We need a short link that joins a rocking lever to the turning ring of a model helicopter's swashplate. It has two jobs: pass up-and-down movement, and drag the ring round with the rotor. At the bottom it holds a 4 mm ball on a stud that points out from the mast. At the top it turns on a shoulder screw, 2 mm in diameter and 7 mm long, that lies square to the stud and level.

With the controls centred, the screw's axis is 16.5 mm above the ball, and the middle of its shoulder is 1 mm to one side. The link carries up to 20 N along its length, swings up to 27°, and should come off the ball by hand. Make 6,000 a year, two per helicopter.

A link with a ball at each end would let the ring lag behind the rotor. This one therefore has a ball socket below and a long hinge above, which can't lean sideways. The hinge's hub is 6.8 mm long on the 7 mm shoulder, so it turns freely with 0.2 mm of end play, and its hole is reamed to 2.02 mm.

The ring round the ball is 6 mm across and 2 mm thick. Its socket is 4.02 mm but the mouth is only 3.7 mm, so the ring springs over the ball and closes behind it. That calls for a tough, slippery plastic, so I mould it in PA6. The ring strips off its core pins, and a slide forms the hub's hole.

A flat web 2 mm thick widens from the ring to the hub, where the sideways drag bends it most. Beside the ball, 20 N on about 4 mm² is only 5 MPa.

The model, in CadQuery:

```python
"""Washout link. The origin is the ball's centre, and y points up. The hub lies along x, on the lever's shoulder screw; the ring hangs below it."""

import cadquery as cq

shim_t = 0.3
swash_z = 143.5
washout_z = 160
washout_size = (8.4, 12.4, 6)
pivot_screw_l, pivot_hub_d, pivot_hub_l, pivot_hole = 7, 4.4, 6.8, 2.02  # shoulder screw and the hubs that turn on it
washout_arm_x = washout_size[0] / 2 + shim_t
washout_link_hub = (washout_arm_x - pivot_screw_l / 2, washout_z - swash_z)
link_ring_d = 6
link_t = 2
link_socket = 4.02
link_mouth = 3.7


def socket():
    """The room for a link ball; the ring springs over the ball and closes behind it."""
    mouth = cq.Workplane("XY").circle(link_mouth / 2).extrude(link_socket, both=True)
    return cq.Workplane("XY").sphere(link_socket / 2).union(mouth)


hub_x, drop = washout_link_hub
ring = cq.Workplane("XY").circle(link_ring_d / 2).extrude(link_t / 2, both=True)
arm = (
    cq.Workplane("XY")
    .polyline([(-1.5, 2), (1.5, 2), (hub_x + 2.8, drop - 5), (hub_x + 2.8, drop), (hub_x - 2.8, drop), (-1.5, drop - 7)])
    .close()
    .extrude(link_t / 2, both=True)
)
hub_plane = cq.Workplane("YZ", origin=(hub_x, drop, 0))
hub = hub_plane.circle(pivot_hub_d / 2).extrude(pivot_hub_l / 2, both=True)
hub_hole = hub_plane.circle(pivot_hole / 2).extrude(pivot_hub_l, both=True)

link = ring.union(arm).union(hub).cut(hub_hole).cut(socket())

result = link
```
